Four quadcopter arms are clamped from above by this deck, which also carries the circuit boards and runs back to the tail. With the frame's centre as datum, x right and y forward, M2 arm screws come up from below at (±19, ±17) and (±14.5, ±3.2) and must tighten without a tool above, boards with 20 × 20 mm M2 patterns sit centred at (0, 0) and (0, -37), and 3.6 mm pillars stand at (±11.5, -59.5) and (±15, -20), the latter over arms that bear flat on the underside. Each arm pushes up on the deck with 26 N beside its outer screw and pulls its inner screw down with 21 N, propellers of 38.1 mm radius turn about (±59.1, ±46.2), the deck must be light and must not conduct under the boards, and the yearly need is 5,000.

Lightness and insulation together point to phenolic laminate, 2 mm thick, drilled, countersunk and routed.

The arm screws need threads that hold themselves, so the plate has eight 3.7 mm holes for knurled press nuts. Their 5.5 mm flanges lie on top, so a screw's pull seats the nut. Tightening sets that pull, far above the arm's 21 N: 0.2 N m on an M2 thread gives about 500 N, which on the 13 mm² under the flange is 38 MPa, against some 200 MPa that the laminate bears flatwise.

At (±15, -20) an arm bears on the underside, and a screw head there would hold it off. Those two holes are countersunk from below to 4.6 mm, which sinks the head 0.1 mm and leaves 0.8 mm of straight hole.

Both board patterns are plain 2.2 mm holes. The tail is 28.6 mm wide, 6.7 mm clear of the propellers, and windows lighten it between the fixings. Two more 2.2 mm holes at the front waist take ties for the motor wires.

The model, in CadQuery:

```python
"""Clamp plate."""

import math

import cadquery as cq

DECK_T = 2
M2_CLEARANCE = 2.2
CSK_D, CSK_LAND, CSK_SUNK = 3.8, 0.3, 0.1  # the head lies below the face on which the arm bears
CSK_SEAT_D = CSK_D + 2 * (CSK_LAND + CSK_SUNK)
PRESS_HOLE_D = 3.7
STANDOFF_X = 11.5
HIP_POST = (15, -20)  # between a 32 mm board on the stack and a 30 mm transmitter
TAIL_STANDOFF = (STANDOFF_X, -59.5)
OUTER_ARM_SCREW = (19, 17)
INNER_ARM_SCREW = (14.5, 3.2)
STACK_PITCH = 20  # 20 x 20 mm M2 board pattern
TRANSMITTER_Y = -37  # middle of the second 20 x 20 mm pattern
TIE_HOLE = (18, 8.6)  # a tie for the motor wires passes here, through a notch in the arm
SHOULDER = [(19.5, 23, 3), (23, 18, 5), (22, 11.5, 10), (18.2, 4.2, 16)]
DECK_END = [(0, 13.2, 14), (7, 15.2, 15)]
BODY_HALF_W = 14.3
TAIL = [(BODY_HALF_W, -62.7, 3), (7.8, -63.6, 1.5), (0, -54.4, 4.5)]
CLAMP_HIP = [(19.4, -25.4, 10), (BODY_HALF_W, -32.5, 12)]
LEAD_WINDOW = [(0, -13.6, 6), (6.3, -18.5, 3), (5.2, -24, 2), (0, -25.2, 10)]
CLAMP_SIDE_WINDOW = [(3.2, -34, 1.2), (11.3, -30, 1.2), (11.3, -44, 1.2)]
CLAMP_TAIL_WINDOW = [(0, -36, 1.5), (7.4, -53, 1.5)]


def across(points):
    """The same points on the other side of the centre line."""
    return [(-x, *rest) for x, *rest in points]


def aft(points):
    """The same points on the other side of the cross axis, in reverse order."""
    return [(x, -y, *rest) for x, y, *rest in reversed(points)]


def pairs(*points):
    return [*points, *across(points)]


def fours(*points):
    return pairs(*points, *aft(points))


def symmetric(half):
    return half + across([corner for corner in reversed(half) if corner[0]])


def rounded(corners):
    """The closed outline, each corner rounded to its radius."""
    outline = cq.Workplane("XY")
    for i, (x, y, radius) in enumerate(corners):
        corner = cq.Vector(x, y)
        to_last = (cq.Vector(*corners[i - 1][:2]) - corner).normalized()
        to_next = (cq.Vector(*corners[(i + 1) % len(corners)][:2]) - corner).normalized()
        half_angle = to_last.getAngle(to_next) / 2
        reach = radius / math.tan(half_angle)
        start = corner + to_last * reach
        middle = corner + (to_last + to_next).normalized() * (radius / math.sin(half_angle) - radius)
        end = corner + to_next * reach
        outline = outline.lineTo(start.x, start.y) if i else outline.moveTo(start.x, start.y)
        outline = outline.threePointArc((middle.x, middle.y), (end.x, end.y))
    return outline.close()


plate = rounded(symmetric(DECK_END + SHOULDER + aft(SHOULDER[1:]) + CLAMP_HIP + TAIL)).extrude(DECK_T)
for window in (symmetric(LEAD_WINDOW), symmetric(CLAMP_TAIL_WINDOW), CLAMP_SIDE_WINDOW, across(CLAMP_SIDE_WINDOW)):
    plate = plate.cut(rounded(window).extrude(DECK_T))

plate = (
    plate.faces(">Z")
    .workplane(origin=(0, 0, 0))
    .pushPoints(pairs(TAIL_STANDOFF, TIE_HOLE))
    .hole(M2_CLEARANCE)
)
# the underside's y axis points aft
plate = (
    plate.faces("<Z")
    .workplane(origin=(0, 0, 0))
    .pushPoints(aft(pairs(HIP_POST)))
    .cskHole(M2_CLEARANCE, CSK_SEAT_D, 90)
)
for y in (0, TRANSMITTER_Y):
    plate = (
        plate.faces(">Z")
        .workplane(origin=(0, y, 0))
        .rarray(STACK_PITCH, STACK_PITCH, 2, 2)
        .hole(M2_CLEARANCE)
    )
plate = (
    plate.faces(">Z")
    .workplane(origin=(0, 0, 0))
    .pushPoints(fours(OUTER_ARM_SCREW, INNER_ARM_SCREW))
    .hole(PRESS_HOLE_D)
)

result = plate
```
